- Lid on the belly side of a plug's cast housing. Datum: x from the stop, z from the back, y from the centreline.
- Housing bay: 11.6 wide, ending at x = 37.1. Its ledges are at z = 4.3 from x = -5 to 1.5, and at z = 5.3 beyond. Screw bosses at x = 11.6, y = ±3.7, top z = 5.3; M1.6 screws, heads 2.5 x 0.9.
- Card from x = 14.4, top at z = 6.3 (6.4 at most), held down by 1.5 foam that wants about 30% squeeze. The housing's rim beside it is at z = 6.45.
- A spring sheet lies on the lid at z = 8.35, and is pressed in to 8.25 from x = 9.75 to 35.45. A notch in it, 5.5 wide, runs from its rear edge to x = 9.5; ahead of the latch tongue the lid fills it up to z = 8.55. The tips of the sheet's fingers, at x = 0.3, need 0.3 of room below z = 8.35, which may slope out to nothing at x = 1.2.
- Latch tongue, 4.7 wide, reaches x = 5.3 and dips to z = 6.0. Latch legs stand 5.6 apart; their pin's underside is z = 8.05 at x = -6.75. Two 2.0 springs pass at x = -1.7, y = ±3.5.
- Cord axis z = 4.3; half its hexagonal flange (4.8 across flats, x = -4.2 to -3.4) bears here with 45 N. Behind the flange lie a 4.5 foam gasket, x = -7.2 to -4.2, to be squeezed to 4.1, and a 3.9 crimp ring; ahead of it pass the wire pairs, together 1.3 wide and 1.5 high. The cord may also pull toward the belly.
- 400,000 a year.

This lid is a zinc die casting in a plain two-part die, with every hole cored, so it needs no machining before its nickel plating.

It is 11.4 wide, 0.1 clear of the bay at each side. Toward the nose it lands on the rim at z = 6.45, so it never clamps the card. The roof, 0.9 thick over the foam, ends at z = 7.35, which squeezes the foam to 1.05. Counterbores sink the screw heads below the sheet.

The tongue dips into a pocket 5.4 wide with its floor at z = 5.8. Behind it a 5.4 hump covers the cord's flange and fits between the latch's legs. Its top is 0.1 under the pin, so when the cord pulls toward the belly the pin backs it up. Two ribs, 0.9 thick, run from the head into the lid and brace that end.

The model, in FreeCAD:

```python
"""Bottom shell. The lid on the belly side; it lands on the top shell at head, screws and nose, and shuts board and ferrule in."""

import math

import FreeCAD as App
import Part
from FreeCAD import Vector

body_h = 8.55
body_w = 13.65  # the plug's width
opening_x = 37.1
card_t = 1.0
card_drop = 2.25
wall, corner_r, root_r = 1, 0.5, 0.3
fit, play, slack = 0.05, 0.15, 0.2  # clearances: close, running, and round stamped pieces
outer_draft = 1
inner_draft = 2
axis_z = 4.3  # the cord's axis
sheet = 0.2
cover_x = (0.3, 41.7)
notch_l, notch_w = 9.5, 5.5  # room for the cage's spring tongue
relief_x = 1.2
relief_depth = 0.3
label_x = (10, 35.2)
label_sink = 0.1
head_x = -8.5
bay_w = 11.6
room_w = 9.4
board_gap = 0.15
passage_w, passage_h, deck_x = 2.4, 1.7, (-4.7, 1.5)
lid_x, lid_t, deck_z, pocket_wall = -0.2, 1, 5.8, 0.65
pocket_l, pocket_w = 5.7, 5.4
hump_x, hump_w, hump_z = (-8.45, -2.6), 5.4, 7.95  # the pin passes just over it and keeps it down when the cord is pulled aside
stop_x, stop_t, stop_z = (-4.4, -0.1), 0.9, 9.6
dimple_x, dimple_d, dimple_h = 7.4, 1.2, 0.1
screw_x = 11.6
screw_y = 3.7
screw_z = 6.2
boss_d = 4.2
bore_d = 2.8
clear_d = 1.8
frame_y = 3.5
spring_x = -1.7
seat_d = 2.2
ferrule_x = (-12.5, -3.4)
flange_af = 4.8
flange_t = 0.8
seat_bore = 4.1
board_x = 14.4
sides = (1, -1)
half_w = body_w / 2
board_z = body_h - card_drop - card_t
lid_top = body_h - sheet
lid_w = bay_w - 4 * fit
screws = [(screw_x, s * screw_y) for s in sides]
springs = [(spring_x, s * frame_y) for s in sides]
flange_x = (ferrule_x[1] - flange_t, ferrule_x[1])
roof_z, land_z = lid_top - lid_t, board_z + card_t + board_gap
sink_x = (label_x[0] - play, label_x[1] + play)


def block(x, width, z):
    """A box from x[0] to x[1] and from z[0] to z[1], centred on y = 0."""
    return Part.makeBox(x[1] - x[0], width, z[1] - z[0], Vector(x[0], -width / 2, z[0]))


def plan(x, width, z, y=0):
    """Rectangle on the level z, from x[0] to x[1], about y."""
    y0, y1 = y - width / 2, y + width / 2
    return Part.makePolygon(
        [
            Vector(x[0], y0, z),
            Vector(x[1], y0, z),
            Vector(x[1], y1, z),
            Vector(x[0], y1, z),
            Vector(x[0], y0, z),
        ]
    )


def drafted(x, width, z, y=0):
    """A block from z[0] up to z[1] whose four sides lean in by the outer draft."""
    inset = (z[1] - z[0]) * math.tan(math.radians(outer_draft))
    top = plan((x[0] + inset, x[1] - inset), width - 2 * inset, z[1], y)
    return Part.makeLoft([plan(x, width, z[0], y), top], True, True)


def both(y):
    return [s * y for s in sides]


def room(start, z, inset=0):
    """The hollow of a shell, from start to the front wall, round the screw bosses: its outline on the level z, drawn in by inset."""
    end = opening_x - wall
    r, boss_r = corner_r - inset, boss_d / 2 + inset
    y = room_w / 2 - corner_r
    x0, x3 = start + corner_r, end - corner_r
    x1, x2 = screw_x - boss_d / 2 - corner_r, screw_x + boss_d / 2 + corner_r
    # centre, radius, first and last angle of each arc
    arcs = [
        (x0, y, r, 180, 90),
        (x1, y, r, 90, 0),
        (screw_x, screw_y, boss_r, 180, 360),
        (x2, y, r, 180, 90),
        (x3, y, r, 90, 0),
        (x3, -y, r, 0, -90),
        (x2, -y, r, -90, -180),
        (screw_x, -screw_y, boss_r, 0, 180),
        (x1, -y, r, 0, -90),
        (x0, -y, r, -90, -180),
    ]
    points = []
    for cx, cy, radius, first, last in arcs:
        angles = [math.radians(a) for a in (first, (first + last) / 2, last)]
        points.append(
            [Vector(cx + radius * math.cos(a), cy + radius * math.sin(a), z) for a in angles]
        )
    edges = []
    for i, arc in enumerate(points):
        following = points[(i + 1) % len(points)]
        edges.append(Part.Arc(*arc).toShape())
        edges.append(Part.LineSegment(arc[2], following[0]).toShape())
    return Part.Wire(edges)


def cord_seat():
    """The seat of crimp ring, gasket and flange, and the pairs' passage, half in each shell"""
    seat = Part.makeCylinder(
        seat_bore / 2,
        flange_x[0] - head_x + wall,
        Vector(head_x - wall, 0, axis_z),
        Vector(1, 0, 0),
    )
    # the ferrule's hexagon, which keeps the cord from twisting
    r = (flange_af + 4 * fit) / 2 / math.cos(math.pi / 6)
    corners = [
        Vector(flange_x[0], r * math.cos(i * math.pi / 3), axis_z + r * math.sin(i * math.pi / 3))
        for i in range(6)
    ]
    flange = Part.Face(Part.makePolygon(corners + corners[:1])).extrude(
        Vector(flange_t + play, 0, 0)
    )
    passage = block(
        (flange_x[1], deck_x[1]), passage_w, (axis_z - passage_h / 2, axis_z + passage_h / 2)
    )
    return seat.multiFuse([flange, passage])


# lid, whose skirts stand over the board's edges
shell = block((lid_x, opening_x), lid_w, (land_z, lid_top))
shell = shell.fuse(block((lid_x, board_x - 4 * fit), lid_w, (board_z, land_z))).removeSplitter()
room_x = pocket_l + pocket_wall
room_inset = (roof_z - board_z) * math.tan(math.radians(inner_draft))
hollow = Part.makeLoft([room(room_x, board_z), room(room_x, roof_z, room_inset)], True, True)
hollow = hollow.makeFillet(root_r, [e for e in hollow.Edges if e.BoundBox.ZMin > roof_z - fit])
shell = shell.cut(hollow)
shell = shell.cut(
    block((opening_x - 2 * wall, opening_x), room_w - 2 * corner_r, (land_z, land_z + board_gap))
)

# room for the label's recess and the fingers' tips
shell = shell.cut(block((notch_l, sink_x[1] + 2 * slack), lid_w, (lid_top - label_sink, lid_top)))
relief_z = lid_top - relief_depth
relief = Part.makePolygon(
    [
        Vector(lid_x, -half_w, lid_top),
        Vector(lid_x, -half_w, relief_z),
        Vector(cover_x[0], -half_w, relief_z),
        Vector(relief_x, -half_w, lid_top),
        Vector(lid_x, -half_w, lid_top),
    ]
)
shell = shell.cut(Part.Face(relief).extrude(Vector(0, body_w, 0)))

# pocket of the tongue, and the pad that fills the cover's notch
shell = shell.fuse(
    block((lid_x, room_x), pocket_w + 2 * pocket_wall, (deck_z - pocket_wall, deck_z))
)
shell = shell.fuse(
    block((pocket_l, notch_l - slack), notch_w - 2 * slack, (lid_top, lid_top + sheet))
)
pocket = block((lid_x, pocket_l), pocket_w, (deck_z, deck_z + body_h))
pocket = pocket.makeFillet(
    root_r,
    [
        e
        for e in pocket.Edges
        if e.BoundBox.ZMax < deck_z + fit and e.BoundBox.XMax > lid_x + fit
    ],
)
shell = shell.cut(pocket)

# head: a deck that laps under the lid, the hump over the ferrule, and two ribs that run into the lid and brace both
shell = shell.fuse(block((deck_x[0] + 2 * fit, deck_x[1] - 2 * fit), lid_w, (axis_z, deck_z)))
shell = shell.fuse(drafted(hump_x, hump_w, (axis_z, hump_z)))
for y in both((lid_w - stop_t) / 2):
    shell = shell.fuse(drafted(stop_x, stop_t, (deck_z, stop_z), y))
shell = shell.cut(cord_seat())
shell = shell.cut(
    Part.makeCylinder(dimple_d / 2, dimple_h, Vector(dimple_x, 0, body_h - dimple_h))
)
for x, y in springs:
    shell = shell.cut(
        Part.makeCylinder((seat_d + 4 * fit) / 2, deck_z - axis_z, Vector(x, y, axis_z))
    )
for x, y in screws:
    shell = shell.cut(Part.makeCylinder(clear_d / 2, lid_top - axis_z, Vector(x, y, axis_z)))
    shell = shell.cut(Part.makeCylinder(bore_d / 2, lid_top - screw_z, Vector(x, y, screw_z)))

result = shell.removeSplitter()
Part.show(result)
```
